Where a 25 mm shaft leaves a greased track hub, two lip seals for a 32 mm shaft need a surface to run on that can be renewed. Measure outward from the bearing's outer face: the seals lie from 0.5 to 10.5 mm, the housing then opens to a 57 mm recess from 10.9 to 13.4, and the next part on the shaft begins at 14.4. The bearing's inner ring is 33.6 mm across, and an end screw clamps the stack. Hub and shaft turn against each other at about 32 r/min, in silt and under 20 m of water, which mustn't creep along the shaft either. Each machine has 20 such places, so 1,000 are needed a year. At 16 of them, on the rollers, the next part is a wheel. At the other 4, on the idlers, it is a collar in a slot of the track beam; the beam's inner face stands 14.65 mm from the bearing, and the idler slides along it when the track is tensioned.

Silt under a lip wears a groove, so the running surface has to be hard and yet not rust. I turn the sleeve from 420 stainless, harden it to 50 HRC and grind the 32 mm land.

A flinger of 56 x 3 mm at the outer end fills the housing's recess with 0.5 mm left round it and behind it. Grains over 0.5 mm are stopped there. Silt is finer, 0.063 mm at most, and would pass, so it is the grease pushed out past the lips that has to fill the gap and flush it.

The bore is 25.1 mm, to slide on. A recess of 28.2 mm, 2.65 deep, at the bearing end holds a 25 x 2 O-ring against the shaft; the bearing's inner ring closes it, so no internal groove has to be cut. The wall there is still 1.9 mm. The length of 14.4 mm fills the stack exactly and passes the clamping force to the bearing.

CAD program (FreeCAD, mm):

```python
"""Seal sleeve."""

import FreeCAD as App
import Part
from FreeCAD import Vector

T6 = 6.35
LEAD = 0.5
GROOVE_W = 2.65
GROOVE_H = 1.6
BEAM_HALF = 50
BEAM_IN = BEAM_HALF - T6
AXLE_D = 25
BEARING_W = 15
BOSS_D = 32
GLAND_R = AXLE_D / 2 + GROOVE_H
FLINGER_D = 56
FLINGER_T = 3
SLEEVE_END = BEAM_IN - 0.25
IDLER_SEAT = 14
SEAL_SLEEVE = SLEEVE_END - IDLER_SEAT - BEARING_W


def outline(*corners):
    """A polygon face in the XZ plane. A third number chamfers that corner."""
    points = []
    for k, (u, v, *size) in enumerate(corners):
        here = Vector(u, 0, v)
        if size:
            for j in (k - 1, k + 1):
                x, z = corners[j % len(corners)][:2]
                points.append(here + (Vector(x, 0, z) - here).normalize() * size[0])
        else:
            points.append(here)
    return Part.Face(Part.makePolygon(points + [points[0]]))


def flinger_sleeve(length):
    """Hardened, and ground where the lips run. Its flinger closes the housing's mouth; the inner ring closes the recess for its O-ring"""
    bore, disc = (AXLE_D + 0.1) / 2, length - FLINGER_T
    profile = outline((bore, GROOVE_W), (GLAND_R, GROOVE_W, LEAD), (GLAND_R, 0, 0.3), (BOSS_D / 2, 0, 1), (BOSS_D / 2, disc, LEAD),
                      (FLINGER_D / 2, disc, 0.3), (FLINGER_D / 2, length, 0.3), (bore, length, LEAD))
    return profile.revolve(Vector(0, 0, 0), Vector(0, 0, 1), 360)


def make_seal_sleeve():
    """On a roller it lies against the wheel; on an idler its flinger slides on the inside of the beam."""
    return flinger_sleeve(SEAL_SLEEVE)


result = make_seal_sleeve()
Part.show(result)
```
